Design the right-hand beam between a drone's front and rear cross frames. Measure u along its axis from the front hinge line, and v up from the axis; the rear hinge line is at u = 580.1.

At each end a pair of tongues enters it, 24.7 mm wide over both and 44.4 mm high. The frames' shoulders stand 38 mm in from the hinge lines, square to the frames; their tops lean to the rear, 17.7° in front and 14.7° behind. M6 screws enter the outer tongue 53 and 85 mm from each hinge line, at v ±13.

It carries M4 fastenings for:
- arm clips, outer face: (171, -13), (177, 4), (404, -14), (408, 4)
- battery guide, inner face: (483, 3), (512, -3)
- load cell, on top: u 280 and 294, its lead entering at 245.

An arm's cables run inside. Bending reaches 180 N m near the load cell. We build 20,000 a year.

A straight part with a constant bore is best sawn from tube. I take 6061-T6 of 30 × 50 mm with 2.5 mm walls: its 25 × 45 mm bore leaves about 0.3 mm for adhesive above and below the tongues and beside the inner one, while the screws draw the outer one against its wall. Between them is room for the cables.

The weakest section near the load cell is at the 12 mm hole for its lead, with a modulus of about 3,700 mm³. At 180 N m that is 49 MPa, under a fifth of the yield strength.

The ends are mitred at 17.7° and 14.7° to lie along the frames' shoulders with about half a millimetre to spare, which makes the beam 500 mm long on its axis.

A 2.5 mm wall holds too few turns of an M4 thread, so the eight M4 places are 6 mm holes for blind rivet nuts. The eight M6 screws pass through 6.2 mm holes into the tongues, and a 12 mm hole takes the grommet for the cell's lead.

CAD program (CadQuery, mm):

```python
"""Right beam."""

from math import atan2, cos, degrees, dist, radians, sin, tan
import cadquery as cq

BOTH = (-1, 1)
HINGE = {"Front": (-287, 340), "Rear": (281, 458)}  # x, z of each pair of hinges
LEAN = {"Front": 6, "Rear": 3}  # the pins' tops lean toward the tail
WEB_X = -30
TONGUE_SCREWS = [(u, v) for u in (53, 85) for v in (-13, 13)]  # along the beam from the hinge line, and across it
BEAM_W, BEAM_H, BEAM_WALL = 30, 50, 2.5
BEAM_SPAN = dist(HINGE["Front"], HINGE["Rear"])
BEAM_RISE = degrees(atan2(HINGE["Rear"][1] - HINGE["Front"][1], HINGE["Rear"][0] - HINGE["Front"][0]))
BEAM_ANGLE = {"Front": BEAM_RISE + LEAN["Front"], "Rear": -BEAM_RISE - LEAN["Rear"]}  # as each frame sees it
RIVET_HOLE = 6
CLIP_AT = 167
CLIP_DROP = 49
CLIP_PITCH = 18
CELL_AT = 280
CELL_PITCH = 14
CELL_LEAD = 245
GUIDE_X = 200
GUIDE_SCREWS = [(s * 15, 441) for s in BOTH]
BEAM_SETBACK = {end: (8.5 - WEB_X) / cos(radians(a)) for end, a in BEAM_ANGLE.items()}  # hinge line to the mitred end


def turned(x, z, angle):
    """A point (x, z) of the side view, turned about y."""
    a = radians(angle)
    return x * cos(a) + z * sin(a), z * cos(a) - x * sin(a)


def beam_screws():
    """Where the screws into the outer tongues, front and rear, stand on the beam's outer face."""
    return [(x, v) for u, v in TONGUE_SCREWS for x in (u, BEAM_SPAN - u)]


def clip_rivets():
    """Where the rivet nuts for the two arm clips stand on the beam's outer face."""
    places = []
    for s in BOTH:
        drop = CLIP_DROP + s * CLIP_PITCH / 2
        places.append(turned(CLIP_AT, drop, BEAM_ANGLE["Front"]))
        x, z = turned(-CLIP_AT, -drop, -BEAM_ANGLE["Rear"])
        places.append((BEAM_SPAN + x, z))
    return places


def guide_rivets():
    """Where the rivet nuts for the battery guide stand on the beam's inner face."""
    x0, z0 = HINGE["Front"]
    return [turned(GUIDE_X + x - x0, z - z0, BEAM_RISE) for x, z in GUIDE_SCREWS]


(front, rear), lean = BEAM_SETBACK.values(), [BEAM_H * tan(radians(abs(a))) for a in BEAM_ANGLE.values()]

bore = (
    cq.Workplane("YZ")
    .rect(BEAM_W - 2 * BEAM_WALL, BEAM_H - 2 * BEAM_WALL)
    .extrude(BEAM_SPAN)
    .edges("|X")
    .fillet(3 - BEAM_WALL)
)
mitres = (
    cq.Workplane("XZ")
    .polyline([
        (front - lean[0], -BEAM_H),
        (BEAM_SPAN - rear - lean[1], -BEAM_H),
        (BEAM_SPAN - rear + lean[1], BEAM_H),
        (front + lean[0], BEAM_H),
    ])
    .close()
    .extrude(BEAM_W, both=True)
)
beam = (
    cq.Workplane("YZ")
    .rect(BEAM_W, BEAM_H)
    .extrude(BEAM_SPAN)
    .edges("|X")
    .fillet(3)
    .cut(bore)
    .intersect(mitres)
)

outer = cq.Workplane("XZ", origin=(0, BEAM_W / 2, 0))
inner = cq.Workplane("XZ", origin=(0, -BEAM_W / 2, 0))
top = cq.Workplane("XY", origin=(0, 0, BEAM_H / 2))

beam = (
    beam
    .cut(outer.pushPoints(beam_screws()).circle(6.2 / 2).extrude(6))
    .cut(outer.pushPoints(clip_rivets()).circle(RIVET_HOLE / 2).extrude(6))
    .cut(inner.pushPoints(guide_rivets()).circle(RIVET_HOLE / 2).extrude(-6))
    .cut(top.pushPoints([(CELL_AT + k * CELL_PITCH, 0) for k in (0, 1)]).circle(RIVET_HOLE / 2).extrude(-6))
    .cut(top.pushPoints([(CELL_LEAD, 0)]).circle(12 / 2).extrude(-8))
)

result = beam
```
